- Outer bearing for a small pinion that turns a robot's claw. It relieves the gearmotor's shaft of the tooth force.
- Datum: the pinion's axis; z = 0 on the wall that carries the gearmotor.
- Pinion: 30 across its teeth, which end at z = 27. Its steel journal is 7.97 in diameter, z = 30 to 41, and springs from a shoulder 20 across that ends at z = 30.
- The wall offers two M5 threads, 23 above and 23 below the axis.
- The mating gear's axis lies 54 to one side. A fixed bearing housing, 46 in radius, stands round that axis from z = 32 on.
- Tooth force 950 N at z = 18.5; the journal takes about 600 N.
- Slow: 25 rpm at most, greased, inside a closed case.
- 40 a year.

The housing decides the width. It comes within 54 - 46 = 8 mm of the pinion's axis, so the bridge is 14 wide, 7 each side, and clears it by 1 mm.

The journal runs straight in the bridge's own 8 mm bore, so the whole piece is phosphor bronze. 600 N on 8 × 10 mm is 7.5 MPa, easy for greased bronze at 25 rpm. A separate bush, 10 across, would leave only 2 mm of bar on each side.

It is a small arch, milled from bar. The legs are 12 thick and leave a 34 mm gap, 2 mm outside the teeth on each side. The bar spans z = 31 to 41, 4 mm beyond the teeth and 1 mm beyond the pinion's shoulder.

Long M5 screws go through the legs into the wall. Their holes are 5.5, on purpose: the bridge is slipped over the journal, finds its own centre, and is then tightened. Dowels would fight the gearmotor's own position.

The part in build123d (millimetres):

```python
"""Pinion bridge. z runs along the pinion's axis, from the wall outward; x points up, and the mating gear lies towards -y."""

import math
from build123d import *

X, Y, Z = Vector(1, 0, 0), Vector(0, 1, 0), Vector(0, 0, 1)
SIDES = (-1, 1)  # inner, outer face of a leg
CLEAR = {3: 3.4, 4: 4.5, 5: 5.5, 6: 6.6, 8: 9, 10: 11}  # ISO 273 medium
WALLS = {"rear": (64, 20, 8), "motor": (216, 10, 5), "front": (306, 12, 6)}  # rear face, thickness, screw; faces and journal are measured along the pinion's axis from the wrist's pivot
PINION_JOURNAL, PINION_JOURNAL_X = 8, (257, 267)  # the pinion's outer bearing
PINION_BRIDGE_W, PINION_BRIDGE_LEG, PINION_BRIDGE_SPAN = 14, 12, 46


def at(x=0, y=0, z=0, way=Z, toward=None):
    """A place whose z axis points along way."""
    return Plane((x, y, z), x_dir=toward or (Y if abs(way.X) > 0.9 else X), z_dir=way).location


def on_top(points, z, way=Z):
    return [at(x, y, z, way) for x, y in points]


def polar(r, angle):
    return r * math.cos(math.radians(angle)), r * math.sin(math.radians(angle))


def bolt_circle(d, count, start=0, centre=(0, 0)):
    return [(centre[0] + x, centre[1] + y) for x, y in (polar(d / 2, start + 360 * k / count) for k in range(count))]


def outline(corners):
    """A face through corners (x, y), (x, y, radius) or (x, y, -chamfer)."""
    spots, edges, ends = [Vector(*c[:2]) for c in corners], [], []
    for k, (p, c) in enumerate(zip(spots, corners)):
        size = c[2] if len(c) > 2 else 0
        a, b = (spots[k - 1] - p).normalized(), (spots[(k + 1) % len(spots)] - p).normalized()
        half = math.radians(a.get_angle(b)) / 2
        reach = size / math.tan(half) if size > 0 else -size
        ends.append((p + a * reach, p + (a + b).normalized() * (size / math.sin(half) - size) if size > 0 else None, p + b * reach))
    for (start, crown, end), (following, _, _) in zip(ends, ends[1:] + ends[:1]):
        if (end - start).length > 1e-6:
            edges.append(Edge.make_line(start, end) if crown is None else Edge.make_three_point_arc(start, crown, end))
        if (following - end).length > 1e-6:
            edges.append(Edge.make_line(end, following))
    face = Face(Wire(edges))
    return face if face.normal_at().Z > 0 else outline(corners[::-1])


def both_sides(half):
    """An outline that is symmetric about x, from its half."""
    return [(c[0], -c[1], *c[2:]) for c in half] + half[::-1]


def drill(d, depth, places):
    """Holes that go in against each place's z axis."""
    with Locations(*places):
        Cylinder(d / 2, depth, align=(Align.CENTER, Align.CENTER, Align.MAX), mode=Mode.SUBTRACT)


under, top = (x - sum(WALLS["motor"][:2]) for x in PINION_JOURNAL_X)
inner, outer = ((PINION_BRIDGE_SPAN + e * PINION_BRIDGE_LEG) / 2 for e in SIDES)
with BuildPart() as part:
    extrude(Plane.ZX * outline(both_sides([(under, inner, 4), (0, inner), (0, outer), (top, outer, 1)])), PINION_BRIDGE_W / 2, both=True)
    drill(PINION_JOURNAL, top - under, [at(z=top)])
    drill(CLEAR[5], top, on_top(bolt_circle(PINION_BRIDGE_SPAN, 2), top))

result = part.part
```
